A guard is wanted over the middle of an air gripper, to keep hands and chips off two sliding cylinders. It carries no load and comes off when seals are renewed. X is measured along from the gripper's centre, Y from mid-width, Z from the base.

- Support: a block 12 mm long and 22.2 mm wide, top at Z 40.2, with one M2.5 thread in its centre. Its front and rear top edges are bevelled by 1.2 mm, which makes room for a fold.
- Two hose fittings with 7 mm washers stand on the block's front at Z 26 and 34.4.
- The cylinders are 21.5 mm wide, up to Z 39.6, and slide 24 mm outward on each side.
- Their taller heads start at X ±40.5 when closed, with a 4 mm fillet at the root.
- The housing's top is at Z 20.
- A machine plate may stand at Y ±12.
- Dry indoor air; 600 a year.

With no load to carry, 0.5 mm of 304 sheet is enough. It is laser-cut, brushed and folded twice into a channel, which needs no special tool at this volume.

The channel is 23.4 mm wide outside, 0.3 mm behind a machine plate on either side. Inside it has 22.4 mm: 0.1 mm beside the block and 0.45 mm beside the cylinders. At 74 mm long it ends 3.5 mm short of the closed heads. The sides stop at Z 20.6, 0.6 mm above the housing.

This keeps hands off only while the jaws are closed. When they are open, 27.5 mm of each cylinder lies bare between cover and head, room enough for a finger, and closing cuts that to 3.5 mm. Racks and a pinion join the jaws, so a finger in one gap can take the force of both cylinders, up to 260 N at 8 bar. A fixed cover long enough to close the gap would hit the heads. So with the jaws open the cover doesn't meet the need. The machine must have a guard of its own that keeps hands out while the air is on, and the air is shut off and vented before anyone reaches in. That guard lies outside this brief, so the lead engineer is asked to decide whether the gripper may be sold on that condition, which its instructions must then state. Chips can land on the bare lengths too, and are brushed off then.

One window, 7.6 mm wide, clears both washers by 0.3 mm, so the fittings seal on the block and not on the sheet. Its top comes within 0.5 mm of the front fold, where bending would pull it out of shape. An 8 mm slit in the fold prevents that. One screw in the top holds the cover. The play on the short block would let it turn by 1°, which moves its ends 0.6 mm, enough to rub on a cylinder or touch the machine plate. So the screw is tightened with the jaws open and a 0.4 mm strip between each side and the cylinders at both ends. The window is closed below, so the fittings go in after the cover and come out before it, with the air shut off and vented.

The model, in FreeCAD:

```python
"""Cover."""

import math

import FreeCAD as App
import Part
from FreeCAD import Vector

M2 = 2
M2_5 = 2.5
M3 = 3
CLEARANCE = {M2: 2.2, M2_5: 2.7, M3: 3.4}  # ISO 273 holes
HOUSING_W = 24
SET_BACK = 0.3  # jaws and cover clear a plate that the housing's side is bolted to
UPPER_W = HOUSING_W - 2 * SET_BACK
BLOCK_TOP = 40.2
PORT_ZS = (26, 34.4)  # M3 ports: open, close
COVER_L, COVER_T, COVER_BEND_R, COVER_Z = 74, 0.5, 1.5, 20.6
WINDOW_W = 7.6
SLIT_L, SLIT_ANGLES = 8, (15, 50)  # degrees round the front fold; the strip under the slit bends with it


def rounded_block(width, top, radius):
    """Block from COVER_Z up to top, with its two long top edges rounded."""
    block = Part.makeBox(COVER_L, width, top - COVER_Z, Vector(-COVER_L / 2, -width / 2, COVER_Z))
    edges = [e for e in block.Edges if e.CenterOfMass.z > top - 0.01 and e.Length > COVER_L - 0.01]
    return block.makeFillet(radius, edges)


outer_r = COVER_BEND_R + COVER_T
cover = rounded_block(UPPER_W, BLOCK_TOP + COVER_T, outer_r)
cover = cover.cut(rounded_block(UPPER_W - 2 * COVER_T, BLOCK_TOP, COVER_BEND_R))

# Window for the nipples
window_r = WINDOW_W / 2
low_z, high_z = PORT_ZS
window = Part.Wire([
    Part.LineSegment(Vector(window_r, 0, low_z), Vector(window_r, 0, high_z)).toShape(),
    Part.Arc(Vector(window_r, 0, high_z), Vector(0, 0, high_z + window_r), Vector(-window_r, 0, high_z)).toShape(),
    Part.LineSegment(Vector(-window_r, 0, high_z), Vector(-window_r, 0, low_z)).toShape(),
    Part.Arc(Vector(-window_r, 0, low_z), Vector(0, 0, low_z - window_r), Vector(window_r, 0, low_z)).toShape(),
])
cover = cover.cut(Part.Face(window).extrude(Vector(0, -HOUSING_W, 0)))

# The slit keeps the fold from pulling the window out of shape
fold = Vector(-SLIT_L / 2, outer_r - UPPER_W / 2, BLOCK_TOP - COVER_BEND_R)
rim = [
    fold + Vector(0, -math.sin(math.radians(angle)), math.cos(math.radians(angle))) * (2 * outer_r)
    for angle in SLIT_ANGLES
]
slit = Part.Face(Part.makePolygon([fold, *rim, fold]))
cover = cover.cut(slit.extrude(Vector(SLIT_L, 0, 0)))

cover = cover.cut(Part.makeCylinder(CLEARANCE[M2_5] / 2, 3 * COVER_T, Vector(0, 0, BLOCK_TOP - COVER_T)))

result = cover
Part.show(result)
```
